Closes a valve's air cylinder at 5 bar and carries its controls. Heights are from the inner face.

- Cylinder: 100 mm bore, ending at 22 mm; the controls overhang it. A snap ring, 95 mm inside, bears at 13 mm. Load 4,500 N. A 3 mm pin at 48 mm radius, 1.7 mm proud, prevents turning.
- Piston: strikes the inner face between 37 and 56 mm across.
- Springs: 36 mm outside, 40.5 mm long when shut; their piston seat is then at -25.5 mm.
- Indicator rod: 5.95 mm, sliding, 23 mm off axis.
- Air tube: 5.95 mm, 24 mm off axis opposite, with a head 10 by 1.5 mm under the adapter.
- Adapter: 4 mm air passage 20 mm beside the tube; two M4 screws from inside, 10 mm either side of the tube, heads and washers 5.2 mm high. Face O-rings in its foot seal the passage, the tube's head and both screw holes.
- Switch box: two M3 screws 12 mm either side of the rod, 4.8 mm deep.
- O-rings: 94.5 x 3 and 6 x 1.5.
- 150 °C; low mass; 500 a year.

Most of this part is round, so it is turned from 6061 aluminium, which keeps the valve light, and then drilled and milled.

The springs need 40.5 mm and find 25.5 mm below the inner face, so a 37 mm pocket goes 15 mm deep. Total thickness is 24 mm. That puts the outer face 2 mm above the cylinder's end, and the overhanging controls clear it. The outer part is 85 mm across and passes through the snap ring, which bears on the 13 mm rim.

Rod and air tube each pass through a 6.2 mm hole with an O-ring groove. The tube's head sinks 1.55 mm, so the adapter can lie flat over it.

The adapter's screw heads sit in 6 mm counterbores, 0.8 mm below the face that the piston strikes. The M3 threads are 6.5 mm deep; the inner one lies over the spring pocket and leaves 1.75 mm of metal, so the pocket stays airtight. A notch 3.2 mm wide takes the pin.

The model, in CadQuery:

```python
"""Cover."""

import cadquery as cq

CYLINDER_AT = 153
STROKE = 14
SLIP = 0.05
M4_CLEAR = 4.3
CYLINDER_L = 76
MOUTH_D = 100
BOSS_D = 85
BOSS_PROUD = 2
BASE_T = 19
SPARE_TRAVEL = 3
COVER_RIM = 13
PISTON_T = 18
POCKET_D = 37
COVER_POCKET = 15
COVER_GROOVE = (95, 4, 4.15)
SLIDE_GROOVE = (8.5, 3, 2)
ROD_HOLE_D = 6.2
AIR_D, AIR_HEAD_D, AIR_HEAD = 4, 10, 1.5
KEY_R = 48
KEY_D = 3
NOTCH_W = 3.2
NOTCH = 2.5
ROD_Y = 23
OUTLETS = (0, -20)
AIR_Y = -24
ADAPTER_SCREWS = (10, -10)
COUNTERBORE_D = 8
COUNTERBORE = 6
BOX_THREAD = 6.5
BOX_SCREWS = (ROD_Y - 12, ROD_Y + 12)
PISTON_AT = CYLINDER_AT + BASE_T + SPARE_TRAVEL
ROD_AT = PISTON_AT + PISTON_T
COVER_AT, DECK_AT = ROD_AT + STROKE, CYLINDER_AT + CYLINDER_L + BOSS_PROUD
COVER_T = DECK_AT - COVER_AT
CHAMFER = 0.5


def holes(d, start, end, places):
    """Round cutters at each place, from start to end along Z."""
    return cq.Workplane("XY", origin=(0, 0, start)).pushPoints(places).circle(d / 2).extrude(end - start)


def tapped(piece, d, pitch, depth, face, way, places):
    """Blind threads along Z, with the core hole one and a half pitches deeper."""
    return (
        piece
        .cut(holes(d, face, face + way * depth, places))
        .cut(holes(d - pitch, face, face + way * (depth + 1.5 * pitch), places))
    )


def slide_hole(piece, y, top):
    """A hole with an O-ring groove, for the air tube or the indicator rod."""
    root, below, width = SLIDE_GROOVE
    return (
        piece
        .cut(holes(ROD_HOLE_D, 0, top, [(y, 0)]))
        .cut(holes(root, top - below, top - below - width, [(y, 0)]))
    )


d = MOUTH_D - 0.1
cover = (
    cq.Workplane("XZ")
    .polyline([
        (0, COVER_POCKET),
        (POCKET_D / 2, COVER_POCKET),
        (POCKET_D / 2, 0),
        (d / 2 - CHAMFER, 0),
        (d / 2, CHAMFER),
        (d / 2, COVER_RIM),
        (BOSS_D / 2, COVER_RIM),
        (BOSS_D / 2, COVER_T - CHAMFER),
        (BOSS_D / 2 - CHAMFER, COVER_T),
        (0, COVER_T),
    ])
    .close()
    .revolve(360, (0, 0, 0), (0, 1, 0))
)

root_d, groove_at, groove_w = COVER_GROOVE
cover = cover.cut(
    cq.Workplane("XY", origin=(0, 0, groove_at))
    .circle(MOUTH_D / 2)
    .circle(root_d / 2)
    .extrude(groove_w)
)

# A pin in the notch keeps the cover from turning
notch_start = KEY_R - NOTCH_W / 2
cover = cover.cut(
    cq.Workplane("XY")
    .center((notch_start + MOUTH_D) / 2, 0)
    .rect(MOUTH_D - notch_start, NOTCH_W)
    .extrude(NOTCH)
    .edges("|Z")
    .fillet(KEY_D / 2)
)

cover = slide_hole(cover, ROD_Y, COVER_T)
cover = slide_hole(cover, AIR_Y, COVER_T)

adapter_places = [(AIR_Y, h) for h in ADAPTER_SCREWS]
cover = (
    cover
    .cut(holes(AIR_HEAD_D + 0.3, COVER_T, COVER_T - AIR_HEAD - SLIP, [(AIR_Y, 0)]))
    .cut(holes(AIR_D, 0, COVER_T, [(AIR_Y, OUTLETS[1])]))
    .cut(holes(M4_CLEAR, 0, COVER_T, adapter_places))
    .cut(holes(COUNTERBORE_D, 0, COUNTERBORE, adapter_places))
)
cover = tapped(cover, 3, 0.5, BOX_THREAD, COVER_T, -1, [(y, 0) for y in BOX_SCREWS])

result = cover
```
